- Holds the motor and the fixed bearings of an upright ball screw that lifts a cutting head.
- Datum: the screw's axis at the motor's face; z runs along the screw.
- Motor: 40 mm flange, pilot 30, four M4 on a 46 circle.
- Coupling: 19 across, z = 11 to 32. Its clamp screws must be reached from the front.
- Lock nut: 12 across flats, z = 33 to 39, tightened by a socket from the motor's end.
- Bearings: two, 8 x 22 x 7, z = 39 to 53, clamped by a cap with four M3 on a 28 square.
- Mounting: the floor of a channel 43 wide, 21 behind the axis, with M4 threads at x = ±7, z = 15 and 28.
- A slide passes 31 in front of the axis. Its guide blocks pass 21 in front of the axis, from x = ±15.5 outward.
- Thrust: 362 N steady, 1,086 N peak, either way.
- 300 a year.

Motor pilot and bearing seat must share one axis, so I put both in a single block instead of bolting up two plates. At 300 a year it is milled from sawn 6061-T6 and anodised.

The block is 40 wide, 1.5 clear of the channel on each side. The bearing bore is 13.7 deep for 14 of bearings, so they stand 0.3 proud and the cap clamps them. Behind them a 20 bore leaves a 1 mm shoulder and lets the socket through. The outer ring's 0.3 corner leaves 46 mm² of the shoulder bearing, so at peak thrust it sees 1,086 N over 46 mm², about 24 MPa.

A room 26 wide and 27 long opens to the front, for the coupling's clamp screws and the four foot screws. Its 5.5 corner radii suit an ordinary cutter. The floor is 10 thick, and 5.5 remains under the sunk screw heads.

CAD program (CadQuery, mm):

```python
"""Small drive housing. z runs down the screw from the motor's face; +y is the front, -y the foot."""

import math
import cadquery as cq

LEAD_IN = 0.5
CLEAR = {3: 3.4, 4: 4.5, 5: 5.5, 6: 6.6, 8: 9}  # ISO 273, medium
COUNTERBORE = {3: (6, 3), 4: (8, 4.5), 5: (9.5, 5.5), 8: (14.5, 8.5)}


def grid(us, vs):
    return [(u, v) for u in us for v in vs]


def both(offset, middle=0):
    return (middle - offset, middle + offset)


def diagonals(circle):
    """Four places at 45 degrees on a bolt circle."""
    half = circle / 2 * math.cos(math.radians(45))
    return grid(both(half), both(half))


# Z: 40 mm servo flange, SFS1205 screw, 708 bearings
pilot, circle, bolt = 30, 46, 4
width, foot, top = 40, 21, 20
room, room_r, room_floor = (26, 8, 35), 5.5, 11
feet, foot_screw = grid(both(7), (15, 28)), 4  # (x, z)
coupling = (19, 11, 32)
bearing = (8, 22, 7)
length, throat = 53, 20
cap_screw, cap_screws = 3, grid(both(14), both(14))
CAP_NIP = 0.3  # the outer rings stand proud, so that the cap clamps them


def level(z):
    """(x, y) at z."""
    return cq.Workplane("XY", origin=(0, 0, z))


def seat(z, d, depth):
    """A fitting bore on the z axis, with its lead-in."""
    lead = math.copysign(LEAD_IN, depth)
    return (
        cq.Workplane("XZ")
        .polyline([(0, z), (d / 2 + LEAD_IN, z), (d / 2, z + lead), (d / 2, z + depth), (0, z + depth)])
        .close()
        .revolve(360, (0, 0), (0, 1))
    )


face = length - CAP_NIP
housing = (
    cq.Workplane("XY")
    .box(width, foot + top, face, centered=(True, False, False))
    .translate((0, -foot, 0))
)

wide, start, end = room
window = (
    cq.Workplane("XZ", origin=(0, top, (start + end) / 2))
    .rect(wide, end - start)
    .extrude(top + room_floor)
    .edges("|Y")
    .fillet(room_r)
)

housing = (
    housing.cut(window)
    .cut(seat(0, pilot, 4))
    .cut(seat(face, bearing[1], CAP_NIP - 2 * bearing[2]))
    .cut(level(0).circle(coupling[0] / 2 + 1).extrude(coupling[1] + 4))
    .cut(level(0).circle(throat / 2).extrude(length))
    .cut(level(0).pushPoints(diagonals(circle)).circle(bolt / 2).extrude(12))
)

housing = (
    housing.copyWorkplane(level(face))
    .pushPoints(cap_screws)
    .hole(cap_screw, 3 * cap_screw)
)

# the foot's screws go in from the room's floor
housing = (
    housing.copyWorkplane(cq.Workplane("ZX", origin=(0, -room_floor, 0)))
    .pushPoints([(z, x) for x, z in feet])
    .cboreHole(CLEAR[foot_screw], *COUNTERBORE[foot_screw])
)

result = housing
```
